Turning a handle outside a cabinet door must turn a cam inside it, through this shaft. Along its axis from the bearing's outer mouth, outward positive: a 15 mm bearing runs from 0 to -11.5 mm, with a 1.5 mm O-ring in a 17.2 mm gland from 0 to 2; a stop washer lies from 2 to 5.5, with a 16 mm bore and four notches to 9.3 mm radius, centred at 45° and 135° (41.5° wide) and 225° and 315° (31.5° wide); the handle's stop face lands at 7, and its 4 mm hinge pin crosses at 14, along 0°, between ears 15.5 mm apart, with a torsion spring 7.5 mm across and 6.8 wide round it, whose leg reaches 7.5 mm from the pin toward 270° and rests on the shaft at 10.25; a 1 mm circlip's front is at -13.5, and a 4 mm cam with an 8.1 mm square hole seats at -19.6 under an M6 bolt. It sees 11.3 N m of tilt from the cam, 10.6 N m of torque and about 2 kN at the pin, and works outdoors; 50,000 are needed a year.

Keys, flange, fork and square would be slow to machine from bar, so the shaft is die cast in zinc, drawn along its axis, and nickel plated. Only the accurate faces are cut: the journal, turned to 14.92 mm to take off its draft, the 14.3 mm circlip groove, the thread and the pin hole.

The tongue is 15 mm wide and forked by a 7.4 mm slot for the spring. After draft, each cheek is 3.6 mm thick at the pin and has 14.5 mm² beside the hole, so 2 kN gives about 70 MPa. The hole is 3.98 mm, which grips the pin.

Four keys fill the washer's notches with 0.75° of play at each flank. The 21.6 mm flange above them carries the cam's pull.

A cone leads down to a 12 mm neck, the weakest section in bending at 71 MPa. The 7.9 mm square is 3.7 mm long, so the bolt clamps the 4 mm cam and not the shaft's end.

CAD program (OpenSCAD, mm):

```openscad
// Shaft.

$fn = 96;
eps = 0.01;

DRAFT = 1.5;
WELL_Z = 2;
BEARING_D = 15;
BEARING_Z = -11.5;  // the greased bearing runs inward from its seal, through the door
PIN_D = 4;
PIN_Z = 14;
PIVOT_D = PIN_D - 0.02;
WIRE_D = 1;
COIL_R = 3.25;
LEG_L = 7.5;
LEG_OUT = COIL_R + WIRE_D / 2;  // from the pin to the seat of each leg
TONGUE_W = 15;
TONGUE_R = 4;
SPRING_SLOT_W = 7.4;
CORE_D = 6.4;
CORE_Z = -1.5;
FLANGE_D = 21.6;
FLANGE_Z = 7;
JOURNAL_D = BEARING_D - 0.08;
KEY_R = 9.2;
KEY_Z = WELL_Z + 0.2;  // the keys that drive the stop washer, here called the limiter
KEYS = [[25, 40], [115, 40], [210, 30], [300, 30]];  // start and width in degrees; the limiter fits one way, or turned over for the other hand
CLIP_GROOVE_D = 14.3;
CLIP_GROOVE_W = 1.1;  // DIN 471 for 15
SQUARE_AF = 7.9;
SHAFT_END = -23.3;
CAM_T = 4;  // for the usual cam, 4 thick with a square hole of 8.1, and a grip of 19 or more
NECK_D = 12;
NECK_Z = SHAFT_END + CAM_T - 0.3;
NECK_ANGLE = 25;  // the bolt clamps the cam against the neck's end
BOLT_D = 6;
BOLT_THREAD = 17.5;
WAVE_H = 1;
SHIM_T = 1;
CLIP_T = 1;
SHIM_Z = BEARING_Z - WAVE_H - SHIM_T;
LIMITER_T = 3.5;
LIMITER_TOP = WELL_Z + LIMITER_T;
STOCK = 0.25;  // cast on, a side, where a face is cut

// A round-cornered block of that size at z0, which narrows toward z1.
module block(width, y0, y1, radius, z0, z1, draft = DRAFT) {
    h = abs(z1 - z0);
    translate([0, (y0 + y1) / 2, z0])
        mirror([0, 0, z1 < z0 ? 1 : 0])
            hull()
                for (x = [-1, 1], y = [-1, 1])
                    translate([x * (width / 2 - radius), y * (abs(y1 - y0) / 2 - radius), 0])
                        cylinder(h = h, r1 = radius, r2 = radius - h * tan(draft));
}

// A round post of diameter d at z0, which narrows toward z1.
module post(d, z0, z1, draft = DRAFT) {
    end_r = d / 2 - abs(z1 - z0) * tan(draft);
    rotate_extrude()
        polygon([[0, z0], [d / 2, z0], [end_r, z1], [0, z1]]);
}

module sector(outer, start, angle) {
    steps = 16;
    polygon(concat(
        [[0, 0]],
        [for (i = [0 : steps])
            let (t = start + angle * i / steps)
            outer * [cos(t), sin(t)]]
    ));
}

// A key that hangs from the flange and narrows downward.
module key(start, width, draft = 0.6) {
    h = LIMITER_TOP - KEY_Z + STOCK;
    translate([0, 0, LIMITER_TOP])
        mirror([0, 0, 1])
            hull() {
                linear_extrude(eps)
                    sector(KEY_R, start, width);
                translate([0, 0, h - eps])
                    linear_extrude(eps)
                        offset(delta = -h * tan(draft))
                            sector(KEY_R, start, width);
            }
}

// Side view of a lug round the pivot pin, widening to its root.
module eye(radius, root_z) {
    root = radius + abs(root_z - PIN_Z) * tan(DRAFT);
    translate([0, PIN_Z])
        circle(radius);
    polygon([[-radius, PIN_Z], [radius, PIN_Z], [root, root_z], [-root, root_z]]);
}

module groove(d, z0, z1) {
    translate([0, 0, z0])
        linear_extrude(z1 - z0)
            difference() {
                circle(d = FLANGE_D);
                circle(d = d);
            }
}

module shaft_casting() {
    top = PIN_Z + TONGUE_R + 1;
    deck = PIN_Z - LEG_OUT;

    // forked round the spring, which stands on its deck
    module tongue() {
        difference() {
            intersection() {
                union() {
                    rotate([90, 0, 90])
                        linear_extrude(2 * TONGUE_W, center = true)
                            eye(TONGUE_R, FLANGE_Z);
                    block(2 * TONGUE_W, -LEG_L, 0, 1, FLANGE_Z, deck);
                }
                block(TONGUE_W, -LEG_L, LEG_L, 1, FLANGE_Z, top, 1);
            }
            block(SPRING_SLOT_W, -TONGUE_R - 0.6, LEG_L, 0.4, deck - 0.6, top, -1);
        }
    }

    difference() {
        union() {
            intersection() {
                post(JOURNAL_D + 2 * STOCK, NECK_Z, LIMITER_TOP, draft = -0.5);
                post(NECK_D, NECK_Z, FLANGE_Z, draft = -NECK_ANGLE);
            }
            block(SQUARE_AF, -SQUARE_AF / 2, SQUARE_AF / 2, 0.5, NECK_Z + eps, SHAFT_END, 0.5);
            for (k = KEYS)
                key(k[0], k[1]);
            post(FLANGE_D, LIMITER_TOP, FLANGE_Z);
            tongue();
        }
        post(CORE_D, deck, CORE_Z);  // cored
    }
}

module pivot() {
    translate([0, 0, PIN_Z])
        rotate([0, 90, 0])
            cylinder(d = PIVOT_D, h = 2 * TONGUE_W, center = true);
}

difference() {
    shaft_casting();
    groove(JOURNAL_D, NECK_Z, KEY_Z);
    groove(CLIP_GROOVE_D, SHIM_Z - CLIP_T, SHIM_Z - CLIP_T + CLIP_GROOVE_W);
    post(BOLT_D, SHAFT_END - eps, SHAFT_END + BOLT_THREAD, draft = 0);
    post(BOLT_D - 1, SHAFT_END - eps, SHAFT_END + BOLT_THREAD + 2, draft = 0);
    pivot();
}
```
